A drive tray's steel front wall must be joined electrically to the bay around it, all the way round, as the tray slides in. Sizes in mm: x right and z up from the tray's centre, y back from its front.

- Seat: the wall's front face at y 31.1, x ±36.5, z ±7.7; two 2.2 screws at x ±31, z 0.
- The wall's 72 air holes, 1.8 across, stay open: four groups 14 apart, columns 2.5 apart, holes 2.9 apart.
- Earthed faces: z ±9.4 and x ±40.25 (±0.25 of play).
- Above and below, the part may dip into ten windows: pitch 7.7, 5.7 wide (outermost 4.5, at x ±34.05), y 39.3–44.8, in sheet z 7.3–7.9 and −7.7 to −7.1.
- Side openings: y 31–47, z ±6, with a bar 0.9 high at mid-height behind y 41.
- Light pipes, 1.3 × 1.6, pass the wall at x −37.6, z ±5, then swerve in to x −35.1 at y 43, to clear the tips of pressed side fingers.
- No permanent set. 200,000 a year.

Contact on four sides, with sliding, suits separate fingers on one plate. The strip is stainless 301, 0.1 thick, cut and bent in a progressive die with 0.6 inside radii.

Ten fingers above and ten below, 5.7 wide, follow the windows' pitch and leave gaps of only 2. Their crests stand at z ±10, so they give about 0.6 ±0.25 at the earthed faces. The tips end at z ±7, under the sheet's inner face, so an edge cannot catch them.

Two fingers on each side crest at x ±41.5. With the tray hard against one wall they give 1.5 over a length of 8.1: 3 × 190,000 × 0.1 × 1.5 / (2 × 8.1²) = 650 MPa, and nearer 800 at the narrower neck, which full-hard 301 takes without set. Their necks stop at z ±3.8, to clear the light pipes.

The plate repeats the wall's air holes and has 2.6 holes for the screws.

The model, in FreeCAD:

```python
"""EMI spring. Drawn free: the bay and the next tray press its fingers in."""

import FreeCAD as App
import Part
from FreeCAD import Vector

WIDTH = 80
HEIGHT = 16
SIDE, TOP = WIDTH / 2, HEIGHT / 2
BEZEL_X = 42.9  # beyond the side fingers' crests
PAN_Z = 7.7
NOSE_Y, NOSE_X, NOSE_TO = 31.1, 36.5, 33.5  # front wall
STRIP_TO = 48.3
SHIELD_D, SHIELD_ACROSS, SHIELD_UP, SHIELD_GROUP = 1.8, 2.5, 2.9, 14
SHIELD_HOLES = [((group - 1.5) * SHIELD_GROUP + (i - 2) * SHIELD_ACROSS, (j - 1.5 + i % 2 / 2) * SHIELD_UP)
                for group in range(4) for i in range(5) for j in range(4 - i % 2)]
FOIL, FOIL_R = 0.1, 0.6
FINGERS, FINGER_PITCH, FINGER_W, TIP_W, END_TIP_W = 10, 7.7, 5.7, 5.2, 4
CREST_X, CREST_Y, CREST_Z = 41.5, 38.5, 10
TAPER_Y, KNEE_Y, TIP_X, TIP_Y, TIP_Z = (39, 40), 42.3, 39, 43.6, 7
SIDE_FINGER, SIDE_ROOT, SIDE_NECK, NECK_TO = (0.6, 5.2), 38.4, 3.8, 32.5
FINGER_XS = [(k - (FINGERS - 1) / 2) * FINGER_PITCH for k in range(FINGERS)]
END_TIP_X = FINGER_XS[-1] - (TIP_W - END_TIP_W) / 2
TIPS = [(-END_TIP_X, END_TIP_W), *[(x, TIP_W) for x in FINGER_XS[1:-1]], (END_TIP_X, END_TIP_W)]
FOIL_Y = NOSE_Y - FOIL / 2
FINGER_PATH = [(FOIL_Y, TIP_Z), (FOIL_Y, PAN_Z + FOIL), (CREST_Y, CREST_Z), (KNEE_Y, TIP_Z), (TIP_Y, TIP_Z)]
SIDE_PATH = [(NOSE_X, FOIL_Y), (SIDE_ROOT, FOIL_Y), (CREST_X, CREST_Y), (TIP_X, KNEE_Y), (TIP_X, TIP_Y)]
BODY_D = 29.5
SCREW_X = 31
SCREW_HOLE = 2.6


def block(x0, x1, y0, y1, z0, z1):
    """A box between limits."""
    return Part.makeBox(x1 - x0, y1 - y0, z1 - z0, Vector(x0, y0, z0))


def left(way):
    """The direction to the left of a way in the sketch plane."""
    return Vector(0, 0, 1).cross(way)


def bent(path, thickness, radius):
    """A band of even thickness along a middle line, with that radius inside its bends."""
    half = thickness / 2
    middle_r = radius + half
    first = last = Vector(*path[0], 0)
    edges = []
    # up the left side of the line, then back along the other
    for run in (path, path[::-1]):
        points = [Vector(x, y, 0) for x, y in run]
        ways = [(b - a).normalize() for a, b in zip(points, points[1:])]
        start = points[0] + left(ways[0]) * half
        edges.append(Part.LineSegment(last, start).toShape())
        last = start
        for corner, a, b in zip(points[1:-1], ways, ways[1:]):
            turn = 1 if a.cross(b).z > 0 else -1
            inward = (b - a).normalize()
            center = corner + inward * (2 * middle_r / (a + b).Length)
            r = middle_r - turn * half
            bend = center - left(a) * (turn * r)
            bend_end = center - left(b) * (turn * r)
            edges.append(Part.LineSegment(last, bend).toShape())
            edges.append(Part.Arc(bend, center - inward * r, bend_end).toShape())
            last = bend_end
        end = points[-1] + left(ways[-1]) * half
        edges.append(Part.LineSegment(last, end).toShape())
        last = end
    edges.append(Part.LineSegment(last, first).toShape())
    return Part.Face(Part.Wire(edges))


# row of fingers along the top
profile = bent(FINGER_PATH, FOIL, FOIL_R)
profile.Placement = App.Placement(Vector(-SIDE, 0, 0), App.Rotation(Vector(1, 1, 1), 120))  # x to y, y to z
band = profile.extrude(Vector(2 * SIDE, 0, 0))
row = []
for x, (tip_x, width) in zip(FINGER_XS, TIPS):
    edge = [(x, FINGER_W, BODY_D), (x, FINGER_W, TAPER_Y[0]), (tip_x, width, TAPER_Y[1]), (tip_x, width, STRIP_TO)]
    corners = [Vector(u + w / 2, y, 0) for u, w, y in edge] + [Vector(u - w / 2, y, 0) for u, w, y in reversed(edge)]
    blade = Part.Face(Part.makePolygon(corners + corners[:1])).extrude(Vector(0, 0, HEIGHT))
    row.append(band.common(blade))

# vents and screw holes
shield_holes = [
    Part.makeCylinder(d / 2, NOSE_TO, Vector(x, 0, z), Vector(0, 1, 0))
    for d, places in ((SHIELD_D, SHIELD_HOLES), (SCREW_HOLE, [(-SCREW_X, 0), (SCREW_X, 0)]))
    for x, z in places
]

side_finger = bent(SIDE_PATH, FOIL, FOIL_R).extrude(Vector(0, 0, SIDE_FINGER[1] - SIDE_FINGER[0]))
side_finger.translate(Vector(0, 0, SIDE_FINGER[0]))
side_finger = side_finger.cut(block(NOSE_X, BEZEL_X, BODY_D, NECK_TO, SIDE_NECK, TOP))  # room for the light pipes

wall = block(-NOSE_X, NOSE_X, NOSE_Y - FOIL, NOSE_Y, 0, TIP_Z)
upper = wall.multiFuse([side_finger, side_finger.mirror(Vector(0, 0, 0), Vector(1, 0, 0)), *row])
spring = upper.fuse(upper.mirror(Vector(0, 0, 0), Vector(0, 0, 1)))
spring = spring.cut(shield_holes).removeSplitter()

result = spring
Part.show(result)
```
